This plate closes a welded frame over a sprung wheel rocker. One design should serve both sides.

Datum: x forward from the drive axle, y outward from the centreline, z from the ground. Underside at z 134.
- Uprights below, with 30 x 5 mm tabs: 6 mm thick at (225, 111), (350, 111), (20, 197.8), (150, 197.8); 10 mm thick at (175, 255).
- Outer walls: inner faces at y 271 and x 385, corner radius 55.
- A lift unit is lowered past it, within x 180 and y 185.
- On y 221.5: spring seat, M5, x 85, 610 N upward; jack screw, M10, x 245, 3.2 kN upward during recovery only; glued buffers at x 51 and 299.
- On top: scanner studs M6 (349, 166), (277, 241), (271, 181); strap M5 (280, 134); fuse M4 (229, 200), (295, 200); duct M4 (-30, 224), (130, 224); cable ties round (245, 153) and (320, 236).

400 a year.

Everything here lies on one level, so a flat plate of S235 can do it all, laser-cut and welded on.

The outline is an L. Beside the lift it starts at y 188, which clears the unit by 3 mm and still overhangs the inner upright for a weld. Ahead of x 186 it widens to y 108 and reaches the rib by the battery. The outer corner follows the walls' radius of 55.

The jack screw sets the thickness. Between supports at y 111 and 271, 3.2 kN gives 3,200 x 49.5 x 110.5 / 160 = 109 N m. Spread over some 100 mm of 6 mm plate, less 10 for the screw's own hole, that is about 203 MPa, against a yield of 235. It occurs only in recovery, and should be tested.

Slots take the uprights' tabs, and pairs of small slots take the cable ties. Threads go right through, so the same plate turned over serves the other side; each side leaves some holes empty.

The part in build123d (millimetres):

```python
"""Rocker bridge. Closes the frame over a rocker, and carries its buffers, its spring's upper seat, its jack screw and the harness. One piece serves both sides, turned over for one. x and y are the brief's; z = 0 is the middle of the plate's thickness, 137 from the ground."""

from math import cos, radians, sin
from build123d import *

BODY_X, BODY_Y, BODY_R, WALL_T = 388, 274, 58, 3
INNER_X, INNER_Y, INNER_R = BODY_X - WALL_T, BODY_Y - WALL_T, BODY_R - WALL_T
SCANNER_AT = (322, 208)
SCANNER_ANGLE = 28  # the scanner's turn in degrees, which its three studs follow
FRAME_T = 6
BULKHEAD_X = 186
RIB_Y = 108
TAB_L = 30
TAB_PLAY = 0.5
RIB_TABS = (225, 350)
BRIDGE_TABS = (20, 150)
DRIVE_Y = 204
END_PLAY = 0.2
CARRIER_T = 35
PIVOT_X = 175
PIVOT_FLANGE_T = 3
ROCKER_Y, PIVOT_L = DRIVE_Y + CARRIER_T / 2, CARRIER_T + 2 * (PIVOT_FLANGE_T + END_PLAY)
MEMBER_Y, CHEEK_Y = ROCKER_Y - PIVOT_L / 2 - FRAME_T, 250  # inboard faces of the uprights on either side of the rocker
CHEEK_T = 10
BRIDGE_X = -60
BRIDGE_Y = 188
JACK_SCREW_AT = (245, ROCKER_Y)
SPRING_AT = (85, ROCKER_Y)
DUCT_Y = 224
DUCT_SCREWS_X = (-30, 130)
TIE_SPAN = 20
TIE_SLOT = (9, 4.5)
BRIDGE_TIES = [(245, 153), (320, 236)]
TIE_PITCH = TIE_SPAN + TIE_SLOT[1]
STRAP_X = 280
STRAP_SCREW_Y = 134
FUSE_AT = (262, -200)
FUSE_HOLES = 66
STAND_EARS = [(-50, -4), (50, 24), (0, 58)]


def polar(r, angle):
    return r * cos(radians(angle)), r * sin(radians(angle))


def ring_of(pcd, count, start=0, at=(0, 0)):
    return [(at[0] + x, at[1] + y) for x, y in (polar(pcd / 2, start + k * 360 / count) for k in range(count))]


STAND_STUDS = [tuple(Vector(SCANNER_AT) + Vector(ear).rotate(Axis.Z, SCANNER_ANGLE + 90))[:2] for ear in STAND_EARS]
FUSE_SCREWS = ring_of(FUSE_HOLES, 2, 0, FUSE_AT)
BRIDGE_THREADS = {10: [JACK_SCREW_AT], 6: STAND_STUDS, 5: [(STRAP_X, STRAP_SCREW_Y), SPRING_AT], 4: [(x, -y) for x, y in FUSE_SCREWS] + [(x, DUCT_Y) for x in DUCT_SCREWS_X]}


def holes(points, d, plane=Plane.XY, depth=None):
    with Locations(*[plane.location * Pos(*p) for p in points]):
        Hole(d / 2, depth)


def tab_slots(along_x=(), along_y=(), t=FRAME_T):
    """Inside a sketch: cuts the slots for tabs with these middles."""
    with Locations(*[Location(p) for p in along_x], *[Location(p, 90) for p in along_y]):
        Rectangle(TAB_L + TAB_PLAY, t + TAB_PLAY, mode=Mode.SUBTRACT)


def tapped_holes(threads):
    for d, points in threads.items():
        holes(points, d)


RIB_SLOTS, CHEEK_SLOT = [(x, RIB_Y + FRAME_T / 2) for x in RIB_TABS], (PIVOT_X, CHEEK_Y + CHEEK_T / 2)

with BuildPart() as bridge:
    with BuildSketch() as outline:
        Polygon((BRIDGE_X, BRIDGE_Y), (BULKHEAD_X, BRIDGE_Y), (BULKHEAD_X, RIB_Y), (INNER_X, RIB_Y), (INNER_X, INNER_Y), (BRIDGE_X, INNER_Y), align=None)
        fillet(outline.vertices().sort_by(Axis((0, 0, 0), (1, 1, 0)))[-1], INNER_R)
        fillet([v for v in outline.vertices() if (v.X, v.Y) == (BULKHEAD_X, BRIDGE_Y)], FRAME_T)
        tab_slots(RIB_SLOTS + [(x, MEMBER_Y + FRAME_T / 2) for x in BRIDGE_TABS])
        tab_slots([CHEEK_SLOT], t=CHEEK_T)
        with Locations(*[p for at in BRIDGE_TIES for p in ring_of(TIE_PITCH, 2, 90, at)]):
            SlotOverall(*TIE_SLOT, mode=Mode.SUBTRACT)
    extrude(amount=FRAME_T / 2, both=True)
    tapped_holes(BRIDGE_THREADS)

result = bridge.part
```
